In a clockwork toy, this part joins the inner end of the mainspring to the winding arbor. 25,000 are needed a year.

Measured from the face of the arbor's collar, along the arbor's axis:
- The arbor has a square of 1.6 mm across flats, with 0.2 mm corner radii, from 0 to 2.9 mm. The part is fitted from the free end, and the square may stand at any angle to the spring.
- The collar is 2.8 mm across, and the case wall lies at 3.1 mm.
- The spring is a steel ribbon 3 mm wide and 0.1 mm thick. Its innermost coil has an inside radius of 2.22 mm.
- The ribbon's end bends inward at a mean radius of 0.5 mm into a straight tab, which ends 1.47 mm from the axis, measured along the tab. Seen from the arbor's free end, the ribbon runs anticlockwise from the tab.
- The torque is up to 9 N mm. The part must not crack over years of standing wound.
- Dry, at room temperature.

The hub must carry 9 N mm for as long as it stands wound, and a press fit would add a standing strain of its own, so it slides on the square with 0.05 mm to spare instead of being pressed. At 25,000 a year it is moulded, in acetal, which is stiff and creeps little.

It is 4.4 mm across, to fill the innermost coil with 0.02 mm to spare, and 3 mm long, as wide as the ribbon. That leaves 0.1 mm of end play.

A notch 0.5 mm wide takes the tab, and its round bottom reaches 0.2 mm past the tip at its deepest. The edge over which the ribbon bends is rounded to 0.43 mm, just inside the ribbon's own bend, so no sharp corner nicks the steel.

The notch stands over a flat of the square, where 0.59 mm of wall remains beyond the lead-in. Over a corner there would be only 0.33 mm. A 0.3 mm lead-in at the collar's end helps the hub onto the square.

The part in CadQuery (millimetres):

```python
"""Spring hub. Slid on the arbor's square, so that the fit adds no strain; the notch stands over a flat, where the wall is thickest."""

import cadquery as cq

PLAY = 0.1
SLIP = 0.05
LEAD_IN = 0.3
SQUARE = 1.6
SQUARE_R = 0.2
RIBBON_T = 0.1
RIBBON_W = 3
SPRING_HUB_D = 4.4
HUB_PLAY = 0.02
NOTCH_W = 0.5
SPRING_TURN = 25
HOOK_R = 0.5
TAB_L = 0.3
WRAP_R = SPRING_HUB_D / 2 + HUB_PLAY + RIBBON_T / 2
TAB_END = WRAP_R - HOOK_R - TAB_L


def square_bore(length, turn=0):
    """The room for the arbor's square, from its lead-in at z = 0 upward."""
    side = SQUARE + SLIP
    mouth = side + 2 * LEAD_IN
    section = cq.Sketch().rect(side, side).vertices().fillet(SQUARE_R)
    mouth_section = cq.Sketch().rect(mouth, mouth).vertices().fillet(SQUARE_R + LEAD_IN)
    room = cq.Workplane("XY").placeSketch(section).extrude(length)
    lead_in = cq.Workplane("XY").placeSketch(mouth_section).extrude(LEAD_IN, taper=45)
    return room.union(lead_in).rotate((0, 0, 0), (0, 0, 1), turn)


knee = HOOK_R - RIBBON_T / 2 - HUB_PLAY
hub = (
    cq.Workplane("XY")
    .circle(SPRING_HUB_D / 2)
    .extrude(RIBBON_W)
    .pushPoints([(knee + NOTCH_W / 2, TAB_END - 2 * PLAY + SPRING_HUB_D / 2)])
    .slot2D(SPRING_HUB_D, NOTCH_W, 90)
    .cutThruAll()
    .edges("|Z")
    .edges(">Y")
    .fillet(knee)
    .cut(square_bore(RIBBON_W, -SPRING_TURN))
)

result = hub
```
